Two sprung cage flaps hold a pluggable module by its sides. This part frees both when its handle is pulled, then returns. In mm: x from the module's tip, y from its middle, z from its underside.

- Flaps stand behind shoulders at x 33.8, reaching in to y 8.03. Lift them to the side face, y 9.175, through a gap at z 3.8–5.8.
- Side channels: z 2.25–7.7; inner wall y 7.55, from x 44.7 y 8.6. A lip at y 8.08, x 33.8–39.5, hangs down to z 7.1.
- Top: deck z 10.5, x 59.5–67; a face at x 59.5 stops the return.
- Travel 2.3, ended by pockets in the cover, x 59.2–64.8, open above z 0.7.
- One spring a side pushes forward at x 48.6, y 7.85, z 3.1: 1.6 across, up to 5.5 N. It lies in a pocket in the channel's inner wall: x 48.0–60.1, in to y 7.05, z 2.25–4.1.
- A soft handle is moulded on behind x 67.6, within 18.7 wide; pull 30 N.
- 200,000 a year.

Both flaps must rise together, so one piece spans the module: a bridge on top and an arm down each side. Stainless steel 304, half hard, 0.4 mm thick, fits the channels and comes from a progressive die. All bends have a 0.4 mm inner radius.

Each arm dips 1.1 mm to leave the flap its room, then climbs a 35° ramp to a rounded ridge flush with the side. The ridge's top rests 2.0 mm ahead of the shoulder, so the 2.3 mm travel carries it 0.3 mm past. The dipped arm stands behind the lip and can't spread.

A hook cut from each arm takes the spring. With 5.5 N at 1.08 mm from the arm's middle, its 1.5 mm wide root sees about 150 MPa, which half-hard sheet bears easily. A tooth below each arm ends the travel.

At the rear the arms step in 0.6 mm, so the handle's plastic can wrap them within its width. Two slots in each prong key it. The steel left beside a slot, 0.72 mm², carries 15 N at 21 MPa.

The model, in CadQuery:

```python
"""Latch slider."""

import cadquery as cq
from math import radians, tan

half = 18.35 / 2
stop_x = 4.2
shoulder_x = stop_x + 29.6
card_z = 2.25
length = 67
lip_z = 5.8
roof_z = 7.7
seam_z = card_z
gap = 0.1
hump_x = (56.6, 59.5)
hump_z = 11
skirt_z = 3.8
sheet = 0.4
bend_r = 0.4
root_r = 1.2
arm_y, arm_z, bridge_x = half - gap / 2 - sheet / 2, (seam_z + gap, roof_z - gap), (hump_x[1], length)
hook_x, hook_y, hook_z, notch_x, slit = 48.6, 7.15, 3.85, 46.3, 0.6
dip, dip_x, dip_angle, ramp_x, ramp_angle = 1.1, 40, 30, shoulder_x - 0.2, 35  # room for the cage's flap; the ramp that lifts it lies ahead of the shoulder
tip_x = 31
tip_angle = 15
tongue_x = 35
tongue_z = (skirt_z + gap, lip_z - gap)
ridge_y = half - 0.15
tooth_x, tooth_z = (bridge_x[0], bridge_x[0] + 3), 0.8  # ends the stroke
joggle, joggle_angle, prong_x, prong_z, prong_slots, prong_slot = 0.6, 30, 73.8, (4.8, 9.4), (70.2, 72.3), (1.2, 2.8)
tab_x = 67.6
OUT = 12


def rounded(corners):
    """Sketch of a closed outline, each corner given as x, y and radius."""
    sketch = cq.Sketch().face(cq.Wire.makePolygon([cq.Vector(x, y) for x, y, r in corners], close=True))
    for x, y, r in corners:
        if r:
            sketch = sketch.reset().vertices(cq.selectors.NearestToPointSelector((x, y, 0))).fillet(r)
    return sketch.reset()


def strip(line, t, r, start, end, plane="XY"):
    """Sheet of thickness t along a middle line, bent at inner radius r."""
    points = [cq.Vector(*point) for point in line]
    ways = [(b - a).normalized() for a, b in zip(points, points[1:])]
    left, right = [], []
    for point, a, b in zip(points, ways[:1] + ways, ways + ways[-1:]):
        side = cq.Vector(0, 0, 1).cross(a + b) * (t / 2 / (1 + a.dot(b)))
        if a == b:
            radii = (0, 0)
        else:
            radii = (r, r + t) if a.cross(b).z > 0 else (r + t, r)
        left.append((point.x + side.x, point.y + side.y, radii[0]))
        right.append((point.x - side.x, point.y - side.y, radii[1]))
    return cq.Workplane(plane).workplane(offset=start).placeSketch(rounded(left + right[::-1])).extrude(end - start)


def run(rise, angle):
    return rise / tan(radians(angle))


hook_root, fold_z = hook_x + bend_r + 0.3, hump_z - bend_r - sheet
ridge_x = ramp_x - run(ridge_y - arm_y + dip, ramp_angle)
arm_line = [(tip_x, ridge_y - (ridge_x - tip_x) * tan(radians(tip_angle))), (ridge_x, ridge_y), (ramp_x, arm_y - dip), (dip_x, arm_y - dip),
            (dip_x + run(dip, dip_angle), arm_y), (tab_x, arm_y), (tab_x + run(joggle, joggle_angle), arm_y - joggle), (prong_x, arm_y - joggle)]
hook_line = [(hook_root, arm_y), (hook_x - sheet / 2, arm_y), (hook_x - sheet / 2, hook_y)]
arm_front = [(bridge_x[0], fold_z, 0), (bridge_x[0], arm_z[1], root_r), (tongue_x, arm_z[1], 0.3), (tongue_x, tongue_z[1], 0.2), (tip_x, tongue_z[1], 0.3)]
arm_under = [(tip_x, tongue_z[0], 0.3), (tongue_x, tongue_z[0], 0.2), (tongue_x, arm_z[0], 0.3), (tooth_x[0], arm_z[0], 0.2), (tooth_x[0], tooth_z, 0.2),
             (tooth_x[1], tooth_z, 0.2), (tooth_x[1], arm_z[0], 0.2), (length, arm_z[0], 0.3), (length, prong_z[0], 0.5), (prong_x, prong_z[0], 0.8)]
arm_rear = [(prong_x, prong_z[1], 0.8), (length, prong_z[1], 0.5), (length, fold_z, 0)]

outline, top = arm_front + arm_under + arm_rear, hump_z - sheet / 2

side = cq.Workplane("XZ").placeSketch(rounded(outline)).extrude(-OUT)
notch = cq.Workplane("XZ").moveTo(notch_x, 0).rect(hook_root - notch_x, hook_z + slit, centered=False).extrude(-OUT)
slots = (  # they key the tab
    cq.Workplane("XZ")
    .pushPoints([(x, sum(prong_z) / 2) for x in prong_slots])
    .slot2D(*prong_slot[::-1], 90)
    .extrude(-OUT)
)
bridge = strip([(-arm_y, fold_z - sheet), (-arm_y, top), (arm_y, top), (arm_y, fold_z - sheet)], sheet, bend_r, *bridge_x, plane="YZ")

slider = (
    strip(arm_line, sheet, bend_r, 0, fold_z)
    .intersect(side)
    .cut(notch)
    .cut(slots)
    .union(strip(hook_line, sheet, bend_r, arm_z[0], hook_z))
    .mirror("XZ", union=True)
    .union(bridge)
)

result = slider
```
